Two limit sensors tell the control when a sliding table nears either end. They need something to see, carried by the table's aluminium nut housing.

Measure from the middle of the housing's length and from the ball screw's axis. The housing's side face runs 28 mm to front and rear, from 31 mm below the axis to 52 mm above, and may be tapped anywhere. The machine bed is 34 mm below the axis. The sensors stand on it, 11 mm high, with their sensing sides 4 mm from the housing's face. They are inductive and see steel up to 4 mm away.

The front sensor must switch when its centre is 3 mm in front of the middle, the rear one when its centre is 17 mm behind. Allow at least 2 mm of adjustment each way. The table passes at up to 1 m/s, near greased guides. One per machine, 150 a year.

Inductive sensors want steel, so the flag is 2 mm DC01, zinc plated against rust. On the housing's face it leaves 2 mm of air to the sensors, half their range.

It is a flat plate, cut by laser with no bends. The lower part runs from 3 mm in front of the middle to 17 mm behind, so its two edges are the two switching points. It reaches 31 mm below the screw's axis. There it clears the bed by 3 mm and covers 8 of the sensors' 11 mm of height.

The upper part is 40 mm wide and 16 mm high, to make room for two screws 20 mm apart. Their slots are 9.4 x 3.4 mm for M3 and let the flag shift 3 mm each way. Moving it shifts both switching points together; the distance between them is fixed by the lower part's 20 mm width.

The part in CadQuery (millimetres):

```python
"""Y flag."""

import cadquery as cq

Y_SCREW_H = 34
Y_FLAG = (-3, 17)
Y_FLAG_SCREWS = [(-10, -6), (10, -6)]
STRIP_T = 2
M3_CLEAR = 3.4

toe, knee = 3 - Y_SCREW_H, 20 - Y_SCREW_H

# A third number at a corner is its radius.
corners = [
    (Y_FLAG[0], toe, 1), (Y_FLAG[1], toe, 1), (Y_FLAG[1], knee), (20, knee, 1),
    (20, 2, 2), (-20, 2, 2), (-20, knee, 2), (Y_FLAG[0], knee, 2),
]

part = (
    cq.Workplane("YZ", origin=(-STRIP_T, 0, 0))
    .polyline([c[:2] for c in corners])
    .close()
    .extrude(STRIP_T)
)
for y, z, radius in (c for c in corners if len(c) == 3):
    corner = cq.selectors.NearestToPointSelector((-STRIP_T / 2, y, z))
    part = part.edges("|X").edges(corner).fillet(radius)

slots = (
    cq.Workplane("YZ", origin=(-STRIP_T, 0, 0))
    .pushPoints(Y_FLAG_SCREWS)
    .slot2D(M3_CLEAR + 6, M3_CLEAR)
    .extrude(STRIP_T)
)

result = part.cut(slots)
```
